A hand screw presses a sliding bearing block down in a bar feeder. When the screw is turned back, it must lift the block too. This part ties the screw's end to the block while letting it turn.

Datum: the screw's axis and the block's top face.
- The screw ends in a toe, 13.3 mm in diameter, sunk in the block just under its top face. Above it is a neck of 10 mm diameter, up to 7 mm above the face, where the M16 thread begins.
- Two tapped M6 holes in the block lie 25 mm to either side of the axis.
- The block's top is 100 mm long, between side plates 40 mm apart.
- Lifting load: normally the block's weight; up to 3 kN if the screw is forced against its upper stop. The toe turns against the part under this load.
- The upper stop is the part itself: its top face meets the flange of the screw's fixed nut, 34 mm in diameter.
- The screw is already in its nut when the part goes on.
- One a year.

Toe and thread are both thicker than the neck, so a closed ring could never get there. The part is a flat plate with a slot, 10.4 mm wide and open to one long edge, that slides onto the neck from the side.

Behind the slot only 9.8 mm of width is left. At the upper stop the nut's flange backs the plate, and the M6 screws carry little more than the block's weight. But if the block jams on its way up, a forced screw can put the same 3 kN between them, and bending behind the slot then reaches 3000 × 50 / 4 / 59 mm³ = 636 MPa, and the toe rubs on a horseshoe of about 35 mm². Mild steel would bend and gall, so I cut the keeper from wear plate of 450 HB; a laser handles it, and it needs no hardening afterwards.

It is 6 mm thick, which fits under the thread with 1 mm to spare. The outline is 70 × 30 mm, clear of the side plates. Two 6.6 mm holes, 50 mm apart, take the M6 screws. The edges are tumbled, and the surface is only oiled, since paint would wear off under the toe.

CAD program (CadQuery, mm):

```python
"""Keeper."""

import cadquery as cq

CLEAR = {3: 3.4, 4: 4.5, 5: 5.5, 6: 6.6, 8: 9, 10: 11, 12: 13, 16: 17}  # clearance holes
KEEPER_T, KEEPER_SCREW_X = 6, 25
NECK_D = 10

slot_width = NECK_D + 0.4

result = (
    cq.Workplane("XY")
    .box(70, 30, KEEPER_T, centered=(True, True, False))
    .edges("|Z")
    .fillet(3)
    .faces(">Z")
    .workplane()
    .pushPoints([(-KEEPER_SCREW_X, 0), (KEEPER_SCREW_X, 0)])
    .hole(CLEAR[6])
    # A slot along y between two centres.
    .pushPoints([(0, 15)])
    .slot2D(30 + slot_width, slot_width, 90)
    .cutThruAll()
)
```
